Each camera of a tunnel scanner looks out through a conical hood, and this part closes the hood and carries its window. Thirty-six a year, twelve per scanner, pointing every way including straight up.

Measure outward from the hood's inner ledge:
- ledge: 41 mm bore, an O-ring 44 x 2.5 in a groove, pilot holes of 1.7 mm on a 27.3 mm radius at 60°, 180° and 300°;
- hood wall inside: radius 31.1 mm at the ledge, 35.5 mm at the mouth, 55 mm out;
- two 5 mm drain holes through the wall, 5 mm out, at 125° and 235°;
- lens: 36 mm diameter, front end 21 mm out, front glass 28 mm across, seeing 48° by 36°;
- window: flat glass, 42 x 2 mm.

Water drips on it, flashes fire close by, and stray light must not reach the lens. Crews remove it to reach the camera.

The shape is a thin double wall with a gutter, different from any stock tube, and 36 a year do not pay for a mould. It is printed in PA12 powder and dyed black, which keeps flash light from glancing into the lens.

A 3 mm floor presses on the O-ring, drawn down by three small screws in 2.6 mm holes. From it a turret rises round the lens, with a 39 mm bore that leaves 1.5 mm all round. The window is bonded in the turret's top, 23 to 25 mm out and flush with the rim, so water runs off instead of standing on the glass.

The water falls into the gutter, 22 mm lower, and leaves by two 5 mm holes that line up with the hood's. They cut half a millimetre into the floor, so the gutter empties when the hood points straight up. In a slanting hood up to 4 mm of water may stay, well below the glass.

The outer skirt is 1.2 mm thick and stands 0.3 mm off the hood. At its mouth it is 34 mm in radius. Even the steepest corner ray from the glass's edge passes at about 33 mm.

CAD program (build123d, mm):

```python
"""Hood liner. z counts outward from the axis of the camera ring; the hood's ledge, from which the brief measures, lies at z = 158."""

import math
from functools import cache
from build123d import *

SHELL = 2.5
HOOD_ROOT, HOOD_MOUTH = (112, 30), (213, 38)  # distance from the axis, radius
LINER_Z = 158
LINER_T = 3
LINER_SCREW_R = 27.3
WINDOW_R, WINDOW_D, WINDOW_T, TURRET_D, TURRET_BORE, WEEP_D, WEEP_ANGLES = 181, 42, 2, 46, 39, 5, (125, 235)


def polar(radius, angle):
    return radius * math.cos(math.radians(angle)), radius * math.sin(math.radians(angle))


CUT = Mode.SUBTRACT
STANDING = (Align.CENTER, Align.CENTER, Align.MIN)


def rod(d, a, b, mode=Mode.ADD):
    """A cylinder from a to b."""
    way = Vector(b) - Vector(a)
    with Locations(Plane(a, z_dir=way)):
        Cylinder(d / 2, way.length, align=STANDING, mode=mode)


def hole(d, a, b):
    rod(d, a, b, CUT)


def outline(corners):
    """A polygon; a third number rounds that corner."""
    with BuildSketch() as sketch:
        with BuildLine():
            Polyline(*[c[:2] for c in corners], close=True)
        make_face()
        for c in corners:
            if len(c) > 2:
                fillet(sketch.vertices().sort_by_distance((c[0], c[1], 0))[0], c[2])
    return sketch.sketch


def spun(profile, mode=Mode.ADD):
    """Revolves a half section (radius, z) about Z."""
    revolve(Plane.XZ * outline(profile), Axis.Z, mode=mode)


def hood_radius(distance):
    return HOOD_ROOT[1] + (HOOD_MOUTH[1] - HOOD_ROOT[1]) * (distance - HOOD_ROOT[0]) / (HOOD_MOUTH[0] - HOOD_ROOT[0])


LINER_SCREWS = [polar(LINER_SCREW_R, a) for a in (60, 180, 300)]
WEEP_Z = LINER_Z + LINER_T + WEEP_D / 2 - 0.5
WEEPS = [[(*polar(r, a), WEEP_Z) for r in (TURRET_D / 2 + 1, HOOD_MOUTH[1])] for a in WEEP_ANGLES]  # 180 degrees is the scanner's rear; a slanting hood's gutter is lowest at 90 or 270


@cache
def make_hood_liner():
    """Matt black. The window is bonded flush in its turret, so that drips run off into the gutter and out by the weep holes.
    Three screws draw it on the ledge's O-ring; with it off, the lens stands 21 mm proud, with 13 mm of room round its focus ring."""
    root, top, mouth, rim = LINER_Z, LINER_Z + LINER_T, HOOD_MOUTH[0], WINDOW_R + WINDOW_T
    outer = lambda z: hood_radius(z) - SHELL - 0.3
    with BuildPart() as part:
        spun([(TURRET_BORE / 2, root), (outer(root), root), (outer(mouth), mouth), (outer(mouth) - 1.2, mouth), (outer(top) - 1.2, top), (TURRET_D / 2, top),
              (TURRET_D / 2, rim), (WINDOW_D / 2 + 0.2, rim), (WINDOW_D / 2 + 0.2, WINDOW_R), (TURRET_BORE / 2, WINDOW_R)])
        for x, y in LINER_SCREWS:
            hole(2.6, (x, y, root), (x, y, top))
        for ends in WEEPS:
            hole(WEEP_D, *ends)
    return part.part


result = make_hood_liner()
```
